Owners reach the waste bag of a litter drum through this cover, which completes the drum's skin. 100,000 a year; wet waste, frequent wiping.

Datum: the drum's centre; angles clockwise from the top, seen from the front. The skin's radius is 241 at the middle, 229 at y = ±122 and 212 at ±176; then a 63 mm arc leads to end walls at ±214. The opening runs from −75° to 30° and down both end walls to radius 144, with 40 mm corners. Its sides draw in by 2.1 at the middle. A ledge, 4 wide, lies 2.85 below the skin.

The hinge axis is at radius 228, −80°; the cover opens 100°. The hinge arm's flange faces outward along −22.5°, 50 mm from the hinge axis in that direction. Its four 3.5 screws lie 46 and 68 mm across from the axis, at y = ±34.

A latch plate, 36 × 134, sits at 19°; its mechanism needs a slot 30 × 129.

Upside down, 30 N of waste rests on the cover.

The cover must look like part of the drum and survive waste and wiping, so it is a PP shell with the skin's own curve, 2.8 mm thick. It rests on the ledge almost flush. The double curve makes it stiff enough for 30 N spread over it.

The seam is 0.7 mm, but 2.2 mm at the hinged side: the axis lies under the skin, and that edge would otherwise catch the drum as it swings.

Loads come in at the hinge arm. Three ribs and four bosses reach down from the skin to the arm's flange. Ribs 1.9 mm thick at the flange would, with their draft, be 3.0 mm where they meet the 2.8 mm skin, and show outside as sink marks. So the ribs are thickest at the skin: 1.7 mm, 0.6 of its thickness, and 1.4 mm towards their ends, as their sides are flat and the skin curves away. They taper from there by 0.5° a side, which leaves 1.0 mm at the edge where they are deepest.

The bosses' walls do reach 2.7 mm at the skin, which would show too. A groove 0.8 mm deep in the skin's inner face therefore rings each boss, broken only by the rib that runs through it, and the screw's hole goes as deep. Beside the rib, the joint is then 2.9 mm through at its thickest, not 3.4 mm.

At 19° a slot lets the latch through. Round it the skin is sunk 1.3 mm, so the latch plate has a seat and does not stand out as a lump. The piece is moulded crown up and parted along its edge. The latch leans away from that direction, so one slide forms the upper half of its seat.

The model, in FreeCAD:

```python
"""Bin cover."""

import math

import FreeCAD as App
import Part
from FreeCAD import Vector

FINE = 0.6
BOSS = 7
PILOT = 2.8
GLOBE_R, GLOBE_WALL, HUB_FLAT = 241, 2.8, 60
SKIN = [(640, 11), (250, 24), (63, 87)]  # arcs from the waist to the end wall: radius, and the slope at which each ends
BIN_FROM = -75
BIN_TO = 30
BIN_R = 144
BIN_CORNER = 40
BIN_DRAFT = 2.1
SEAM = 0.7
BIN_AT = (BIN_FROM + BIN_TO) / 2
HINGE_AT = (-20, 227)
HINGE_SEAM = 2.2
ARM_W = 100
ARM_TOP = 50
ARM_END = 76
ARM_SCREWS, COVER_RIBS = [(x, y) for x in (46, 68) for y in (-34, 34)], (-34, 0, 34)
COVER_RIBS_AT = -45  # the middle of the ribs' run along the skin
BOSS_GROOVE_D, BOSS_GROOVE = 12, 0.8  # thins the skin at the bosses' roots, against sink marks
LATCH_AT = 19
LATCH_L = 134
LATCH_W = 36
LATCH_HOLE = (30, 129)
LATCH_SINK = 1.3
SLIDER_TOP = 233.5
SIDES = (-1, 1)


def sin(a):
    return math.sin(math.radians(a))


def cos(a):
    return math.cos(math.radians(a))


def tan(a):
    return math.tan(math.radians(a))


def turn(a):
    """Placement turned about the Y axis."""
    return App.Placement(Vector(0, 0, 0), App.Rotation(Vector(0, 1, 0), a))


def place(placement, shape):
    return shape.transformed(placement.toMatrix())


def post(at, d, length, draft=FINE):
    """A round boss or core pin, d across at its start, that narrows upwards."""
    return Part.makeCone(d / 2, d / 2 - length * tan(draft), length, Vector(*at))


def prism(points, along):
    """A polygon, drawn out along a vector."""
    corners = [Vector(*p) for p in points]
    return Part.Face(Part.makePolygon(corners + corners[:1])).extrude(along)


def rib(y):
    """A rib along X that is thickest at the skin."""
    low, thick = 195, 0.87
    thin = thick - (GLOBE_R - low) * tan(0.55)
    points = [(-100, y - thick, GLOBE_R), (-100, y + thick, GLOBE_R), (-100, y + thin, low), (-100, y - thin, low)]
    return prism(points, Vector(200, 0, 0))


def slot(w, length):
    """A slot along Y that widens from the slider's top to outside the globe."""
    top = GLOBE_R + 3
    y = (length - w) / 2
    wires = []
    for z, r in ((SLIDER_TOP, w / 2), (top, w / 2 + (top - SLIDER_TOP) * tan(FINE))):
        wires.append(Part.Wire([edge.toShape() for edge in (
            Part.Arc(Vector(r, y, z), Vector(0, y + r, z), Vector(-r, y, z)),
            Part.LineSegment(Vector(-r, y, z), Vector(-r, -y, z)),
            Part.Arc(Vector(-r, -y, z), Vector(0, -y - r, z), Vector(r, -y, z)),
            Part.LineSegment(Vector(r, -y, z), Vector(r, y, z)),
        )]))
    return Part.makeLoft(wires, True, True)


def skin_arcs():
    r, y, start = GLOBE_R, 0, 0
    for radius, end in SKIN:
        centre = (r - radius * cos(start), y - radius * sin(start))
        yield centre, radius, start, end
        r, y, start = centre[0] + radius * cos(end), centre[1] + radius * sin(end), end


def skin(slope, inset=0):
    """(radius, y) of the point where the skin has that slope."""
    (r, y), radius = next((c, radius) for c, radius, start, end in skin_arcs() if slope <= end)
    return r + (radius - inset) * cos(slope), y + (radius - inset) * sin(slope)


def end_wall(r, inset=0):
    """Distance from the waist to the shallow cone that closes each end."""
    r0, y0 = skin(SKIN[-1][1], inset)
    return y0 + (r0 - max(r, HUB_FLAT)) / tan(SKIN[-1][1])


def barrel(inset=0):
    """The globe's outer form, or a form parallel to it."""
    def at(slope):
        r, y = skin(abs(slope), inset)
        return Vector(0, y if slope >= 0 else -y, -r)

    slopes = sorted(s * end for s in SIDES for radius, end in SKIN)
    arcs = [Part.Arc(at(a), at((a + b) / 2), at(b)).toShape() for a, b in zip(slopes, slopes[1:])]
    flat = end_wall(0, inset)
    ends = Part.makePolygon([
        at(slopes[-1]),
        Vector(0, flat, -HUB_FLAT),
        Vector(0, flat, 0),
        Vector(0, -flat, 0),
        Vector(0, -flat, -HUB_FLAT),
        at(slopes[0]),
    ])
    profile = Part.Face(Part.Wire(arcs + ends.Edges))
    return profile.revolve(Vector(0, 0, 0), Vector(0, 1, 0), 360)


def bin_outline(inset, y):
    """The sector that the bin takes out of the globe, seen from the front."""
    half, centre = (BIN_TO - BIN_FROM) / 2, BIN_R + BIN_CORNER
    corner, radius = half - math.degrees(math.asin(BIN_CORNER / centre)), BIN_CORNER - inset

    def at(a, r):
        return Vector(r * sin(BIN_AT + a), 0, r * cos(BIN_AT + a))

    def flank(s):
        hub = at(s * corner, centre)
        side = hub + at(s * (half + 90), radius)
        return at(s * corner, BIN_R + inset), hub + at(s * (half + corner + 270) / 2, radius), side, side + at(s * half, 100)

    (root0, mid0, side0, tip0), (root1, mid1, side1, tip1) = [flank(s) for s in SIDES]
    line = Part.Wire([edge.toShape() for edge in (
        Part.LineSegment(tip0, side0),
        Part.Arc(side0, mid0, root0),
        Part.Arc(root0, at(0, BIN_R + inset), root1),
        Part.Arc(root1, mid1, side1),
        Part.LineSegment(side1, tip1),
        Part.LineSegment(tip1, at(0, 420)),
        Part.LineSegment(at(0, 420), tip0),
    )])
    return line.translated(Vector(0, y, 0))


def sector(inset):
    """The bin's sector, drafted from the waist to both ends."""
    reach = 230
    waist = inset + BIN_DRAFT
    end = inset + BIN_DRAFT * (1 - reach / end_wall(BIN_R))
    halves = [Part.makeLoft([bin_outline(waist, 0), bin_outline(end, s * reach)], True, True) for s in SIDES]
    return halves[0].fuse(halves[1]).removeSplitter()


HINGE = turn(BIN_FROM) * App.Placement(Vector(HINGE_AT[0], 0, HINGE_AT[1]), App.Rotation())  # Y is the hinge's axis, X points to the cover
ARM = HINGE * turn(BIN_AT - BIN_FROM)  # Z points to the cover's middle
LATCH = turn(LATCH_AT)

cover = barrel().common(sector(SEAM)).cut(barrel(GLOBE_WALL))
edge, reach = HINGE_SEAM + BIN_DRAFT, 230  # a wider seam lets the hinged edge swing past the shell
edge_end = edge - BIN_DRAFT * reach / end_wall(BIN_R)
seam = [(-5, -reach, BIN_R), (edge_end, -reach, BIN_R), (edge, 0, BIN_R), (edge_end, reach, BIN_R), (-5, reach, BIN_R)]
cover = cover.cut(place(turn(BIN_FROM), prism(seam, Vector(0, 0, GLOBE_R))))

# ribs and bosses for the hinge arm; the bosses and ribs fill all but a ring of each groove
groove_form = barrel(GLOBE_WALL - BOSS_GROOVE)
cover = cover.cut([place(ARM, post((x, y, ARM_TOP), BOSS_GROOVE_D, 60)).common(groove_form) for x, y in ARM_SCREWS])
web = prism([(x, -ARM_W / 2, z) for x, z in ((10, ARM_TOP), (ARM_END, ARM_TOP), (185, 116), (10, 116))], Vector(0, ARM_W, 0))
web = place(ARM, web)
inside = [web.common(place(turn(COVER_RIBS_AT), rib(y))) for y in COVER_RIBS]
inside += [place(ARM, post((x, y, ARM_TOP), BOSS, 60, -FINE)) for x, y in ARM_SCREWS]
inside_form = barrel(1)
cover = cover.fuse([shape.common(inside_form) for shape in inside]).removeSplitter()
cover = cover.cut([place(ARM, post((x, y, ARM_TOP), PILOT + 0.1, 40)).common(groove_form) for x, y in ARM_SCREWS])

latch_opening = slot(*LATCH_HOLE)
latch_outline = slot(LATCH_W + 2 * SEAM, LATCH_L + 2 * SEAM)
cover = cover.cut(place(LATCH, latch_opening))
cover = cover.cut(place(LATCH, latch_outline.cut(barrel(LATCH_SINK))))  # the seam round the latch plate has room for its gate's vestige

result = cover
Part.show(result)
```
